Each hot-swap drive carrier in a server has a plastic handle that swings 90°, and this is the pin it swings on. The carrier's boss is PC-ABS with a 2.5 mm bore 5.65 mm deep, open at both ends. Measured from the boss's face, the handle fills the space from 0.2 to 6.6 mm and has a 2.8 mm bore. The next carrier leaves room out to 10 mm. Someone pulling a stuck drive may tug the handle with 50 N, square to the pin. It must stay in place without service for the server's life, in dry air up to 55 °C, and 160,000 are needed each year.

The pin must be tight in the boss and loose in the handle, so it has a thin shank with a knurl near its tip. The shank is 2.45 mm, which leaves 0.35 mm of clearance in the handle. The 4.5 mm behind the tip's chamfer has a diamond knurl, 2.65 mm over the crests. The knurl still passes the handle's bore, and its crests bite 0.075 mm deep into the boss.

The grip of a plain 2.55 mm shank won't last the server's life. It keeps the boss stretched by 0.05 / 2.5 = 2%, and PC-ABS bears only about 0.5% for years, so the boss creeps loose or cracks, and a pin that walks out 2 mm meets the next carrier. The knurl bites into the boss without stretching all of it: it is rolled on a shank thinner than the bore, so the plastic that its crests push aside has room between them. The model below shows the knurl as a smooth band over its crests.

Steel is needed for the tug. With 50 N at the handle's middle, 4 mm from the knurl that holds the pin, bending gives 50 × 4 / (π × 2.45³ / 32) = 139 MPa, which is easy for cold-heading steel C10C, zinc plated.

The shank is 12.2 mm long. With 0.2 mm left under the head so that the handle turns freely, 5.4 mm of it enters the boss, 4.5 mm of that knurled, and the tip stays just inside the far face. The knurl starts 0.6 mm inside the boss, clear of the handle. A small chamfer at the tip starts the pin in the bore.

The head is 4.6 mm across and 1.2 mm high, so it overlaps the handle's bore by 0.9 mm all round. It takes about 4.1 mm of wire, 1.7 diameters, which a header upsets in one blow. The knurl is then rolled on, before plating. Turning would waste most of the bar.

The model, in FreeCAD:

```python
"""Handle pin. z = 0 is the underside of the head, 6.8 mm out from the boss's face; the shank points down, into the boss."""

import FreeCAD as App
import Part
from FreeCAD import Vector

# The band of radius 1.325 is the diamond knurl, drawn smooth over its crests; it is rolled on the 2.45 shank.
HANDLE_PIN = [(0, 1.2), (2, 1.2), (2.3, 0.9), (2.3, 0), (1.225, 0), (1.225, -7.4), (1.325, -7.4), (1.325, -11.9), (1.1, -12.2), (0, -12.2)]

# A revolve about z of (radius, z) corners.
profile = Part.makePolygon([Vector(r, 0, z) for r, z in HANDLE_PIN + HANDLE_PIN[:1]])
result = Part.Face(profile).revolve(Vector(0, 0, 0), Vector(0, 0, 1), 360)

Part.show(result)
```
